Design the fixed foot that carries a water cannon's rotating head and leads 60 L/s up into it at up to 12 bar. From below it meets a DN100 valve with a 96 mm gasket opening, bolted by eight M16 cap screws on a 180 circle, heads 24 across and 16 high; the valve's disc, 100 across, swings 22 mm up into the base as it opens; on top sits the head's flat foot, 146 mm across with a 92 opening round a turning stem of 68 bore, sealed by a 100 × 3 O-ring and held by four M6 screws at 50 to each side and 45 ahead and behind, which reach 14 mm into the base. The jet pushes back with 2.4 kN at 150 mm above that upper joint; a pressure gauge and a pressure sensor, both M10 × 1 and up to 22 across flats, must face rearward, 25° either side of straight back, and 100 are needed a year.

Round joints at both ends make this a turned part, from 6061-T6 bar, with the holes drilled on a mill afterwards. It weighs about 3.7 kg; steel would be nearly three times that.

The flange is 220 across and 20 thick, with eight 18 mm holes. A 146 neck rises to 82 mm. Inside, the bore narrows from 95 to 68 over 36 mm, so the water speeds up along a cone and not at a step. The wide mouth also takes the valve's disc, which is 83 across where it enters and clears the bore by 6. The height comes from the instruments: their ports sit 55 up, right above two bolt heads that end at 36. A 22 mm hexagon reaches down to 42, so it clears them by 6.

The recoil's 360 N m at the upper joint and the water at 12 bar load the worst M6 with about 5.2 kN: 2.5 from the water inside the O-ring, and 2.7 from the recoil when the jet points over that screw. The 14 mm of screw in the aluminium would strip only beyond 20 kN. The threads are 17 deep so that the screws don't bottom. The O-ring groove, 103 in mean diameter and 2.3 deep, lies inside the screws, so their holes stay dry.

The part in CadQuery (millimetres):

```python
"""Monitor base."""

import cadquery as cq

PITCH = {3: 0.5, 4: 0.7, 5: 0.8, 6: 1, 8: 1.25, 10: 1.5, 12: 1.75, 16: 2, 20: 2.5}
CLEAR = {3: 3.4, 4: 4.5, 5: 5.5, 6: 6.6, 8: 9, 10: 11, 12: 13.5, 16: 18}

DN100_D, DN100_T = 220, 20  # flange DN100 PN16
PORT, PORT_PITCH, PORT_DEPTH = 10, 1, 12  # ports are made up with thread sealant
BASE_H = 82
BORE = 68
BASE_R = 73
BASE_THREAD = 17
SWIVEL_SCREWS = [(50, 45), (-50, 45), (50, -45), (-50, -45)]
FACE_GROOVE = (103, 4, 2.3)  # for an O-ring 100 x 3: mean diameter, width, depth
GAUGE_Z, GAUGE_ANGLE, SENSOR_ANGLE = 55, -65, -115
EDGE = 0.8


def tapped(d, depth, points):
    """Blind threads, drilled three pitches deeper."""
    top = cq.Workplane("XY", origin=(0, 0, BASE_H)).pushPoints(points)
    thread = top.circle(d / 2).extrude(-depth)
    drill = top.circle((d - PITCH[d]) / 2).extrude(-depth - 3 * PITCH[d])
    return thread.union(drill)


def radial_port(angle):
    """A port from the bore outward at that angle."""
    drill = cq.Workplane("YZ", origin=(0, 0, GAUGE_Z)).circle((PORT - PORT_PITCH) / 2).extrude(BASE_R)
    thread = (
        cq.Workplane("YZ", origin=(BASE_R - PORT_DEPTH, 0, GAUGE_Z))
        .circle(PORT / 2)
        .extrude(PORT_DEPTH + 1)
    )
    return drill.union(thread).rotate((0, 0, 0), (0, 0, 1), angle)


bore = (
    cq.Workplane("XZ")
    .polyline([(0, 0), (95 / 2, 0), (95 / 2, 10), (BORE / 2, 46), (BORE / 2, BASE_H), (0, BASE_H)])
    .close()
    .revolve(360, (0, 0), (0, 1))
)

base = (
    cq.Workplane("XY")
    .circle(DN100_D / 2)
    .extrude(DN100_T)
    .edges("%CIRCLE")
    .chamfer(EDGE)
    .faces(">Z")
    .workplane()
    .circle(BASE_R)
    .extrude(BASE_H - DN100_T)
    .cut(bore)
)
base = base.faces(">Z").edges().chamfer(EDGE)
base = base.faces("<Z").edges(cq.selectors.RadiusNthSelector(0)).chamfer(EDGE)

bolts = cq.Workplane("XY").polarArray(180 / 2, 22.5, 360, 8).circle(CLEAR[16] / 2).extrude(DN100_T)

groove_d, groove_width, groove_depth = FACE_GROOVE
groove = (
    cq.Workplane("XY", origin=(0, 0, BASE_H))
    .circle((groove_d + groove_width) / 2)
    .circle((groove_d - groove_width) / 2)
    .extrude(-groove_depth)
)

result = (
    base.cut(bolts)
    .cut(tapped(6, BASE_THREAD, SWIVEL_SCREWS))
    .cut(groove)
    .cut(radial_port(GAUGE_ANGLE))
    .cut(radial_port(SENSOR_ANGLE))
)
```
